The free end of a robot's roller brush turns in a small bearing holder that comes out with the roller and drops back into its nest without being aligned. Datum is the housing's end wall, distances measured inward along the roller's axis. The roller's 3 mm steel pin ends at 2.1 mm, and its turning shoulder at 7.3 mm. On the pin runs a sintered bronze bush, 6 mm outside and 4 mm long, which the holder carries. The nest has one rib above, 5.05 mm from the axis, and one on each side at about 5.1 mm, all reaching 3.5 mm from the wall; a post of the removable guard supports it from below at 5.05 mm. Load is about 5 N in a jam, at 1,300 rpm, with hair and dust about. 60,000 a year.

An octagon 10 mm across flats answers the nest: its flats stop it from turning with the pin, and it fits in any of eight positions, so the owner needn't look. It is 6.8 mm long, in the 7.3 mm between wall and shoulder. The bush is pressed 4 mm deep with 0.04 mm of interference, up to a shoulder; behind it a 3.6 mm bore gives the pin's end 0.6 mm of room. The far end stays closed by 1.2 mm, which keeps dust out of the bush from that side. I mould it in acetal, which holds the press fit and slides easily into the ribs. The flats taper slightly toward the closed end, and a 0.6 mm chamfer there leads it in.

The model, in FreeCAD:

```python
"""Bearing cap. Its open end is z = 0, 7.1 mm from the housing's end wall, and z runs toward that wall."""

import math
import FreeCAD as App
import Part
from FreeCAD import Vector

DEEP_DRAFT = 0.6
PRESS = 0.04
LEAD_IN = 0.3  # chamfer at the mouth of a bore
CAP_AF = 10
CAP_L = 6.8


def turned(*corners):
    """The profile (r, z) revolved about the z axis."""
    points = [Vector(r, 0, z) for r, z in corners]
    face = Part.Face(Part.makePolygon(points + points[:1]))
    return face.revolve(Vector(0, 0, 0), Vector(0, 0, 1), 360)


def drafted_slab(across_flats, length, angle, chamfer):
    """Two opposite flats of the cap, with their draft and the chamfer at the top."""
    a = math.radians(angle)
    bottom = across_flats / 2
    top = bottom - length * math.tan(a)
    side = [
        (bottom, 0),
        (top + chamfer * math.sin(a), length - chamfer * math.cos(a)),
        (top - chamfer, length),
    ]
    corners = side + [(-x, z) for x, z in reversed(side)]
    points = [Vector(x, -across_flats, z) for x, z in corners]
    face = Part.Face(Part.makePolygon(points + points[:1]))
    return face.extrude(Vector(0, 2 * across_flats, 0))


def make_bearing_cap():
    # the octagon is what four slabs, 45 degrees apart, have in common
    slab = drafted_slab(CAP_AF, CAP_L, DEEP_DRAFT, 0.6)
    cap = slab
    for turn in (45, 90, 135):
        cap = cap.common(slab.rotated(Vector(0, 0, 0), Vector(0, 0, 1), turn))
    cap = cap.removeSplitter()

    r = (6 - PRESS) / 2
    bore = turned(
        (0, 0),
        (r + LEAD_IN, 0),
        (r, LEAD_IN),
        (r, 4),
        (3.6 / 2, 4),
        (3.6 / 2, CAP_L - 1.2),
        (0, CAP_L - 1.2),
    )
    return cap.cut(bore)


result = make_bearing_cap()
Part.show(result)
```
